Four bushes guide the lifting columns of a coil car, two in each guide tube. At 12 cars a year that is 48.

The seat in the tube is 85 H7 and 70 deep, measured from the tube's end. The outer 10 mm belong to a wiper. At the bottom is a shoulder, where the tube's bore narrows to 80. The space behind that shoulder is filled with grease once a week, and this is the bush's only supply.

The column is ground steel, 74.92 in diameter. It should run with 0.08 mm of play. It slides up to 400 mm at 20 to 32 mm/s, 30 coils a day, 250 days a year, for 15 years. Scale dust and oil are everywhere.

A coil set off centre presses the column against the bush with 28.6 kN. The force acts along the rails, in either direction, hardly across them.

Slow sliding under a heavy side load, with grease once a week, suits a plain bush of CuSn12. It is turned from cast tube, 60 long, to fill the seat between shoulder and wiper.

The bore is 75. Two ring grooves of 5 and the edge chamfers leave 48 mm of bearing length, so the pressure is 28,600/(75 × 48) = 7.9 MPa.

Grease has to get in from the shoulder's side. A groove 4 wide and 1.5 deep is broached along the bore and feeds both rings. Its floor lies at a radius of 39, inside the tube's 40, so the shoulder doesn't close it. It belongs on the side across the rails, where the column hardly presses.

The outside is 85.08, a press fit, with a 2 mm taper to start it. Pressing in squeezes the bore, so it is honed to 75 afterwards; that is what makes the 0.08 of play dependable.

The part in build123d (millimetres):

```python
"""Guide bush. A groove along the bore's unloaded side leads the grease from the tube to two ring grooves.
z = 0 is the tapered end, which goes in first and stands on the tube's shoulder; z points out to the wiper."""

from build123d import *

COLUMN_D = 75
BUSH_D, BUSH_L, BUSH_GRIP = 85, 60, 0.08
BUSH_GROOVE, BUSH_GROOVE_ZS = (77, 5), (17.5, 37.5)  # diameter and width
BUSH_FEED_W, BUSH_FEED_R = 4, 39


def section(*corners):
    """Half section of a turned piece, from corners (diameter, z) or (diameter, z, radius)."""
    with BuildSketch(Plane.XZ) as half:
        Polygon(*[(d / 2, z) for d, z, *_ in corners], align=None)
        for d, z, radius in [corner for corner in corners if len(corner) == 3]:
            fillet(half.vertices().sort_by_distance((d / 2, z, 0))[0], radius)
    return half.sketch


def band(bore, outside, z, width):
    """Half section of a plain ring or groove."""
    return section((bore, z), (outside, z), (outside, z + width), (bore, z + width))


BUSH_GROOVES = [(*BUSH_GROOVE, z) for z in BUSH_GROOVE_ZS]

d = BUSH_D + BUSH_GRIP
with BuildPart() as bush:
    revolve(section((COLUMN_D + 2, 0), (d - 1, 0), (d, 2), (d, BUSH_L), (COLUMN_D + 2, BUSH_L),
                    (COLUMN_D, BUSH_L - 1), (COLUMN_D, 1)), Axis.Z)
    for floor, width, z in BUSH_GROOVES:
        revolve(band(0, floor, z, width), Axis.Z, mode=Mode.SUBTRACT)
    Box(BUSH_FEED_W, BUSH_FEED_R, BUSH_L, align=(Align.CENTER, Align.MIN, Align.MIN), mode=Mode.SUBTRACT)

result = bush.part
```
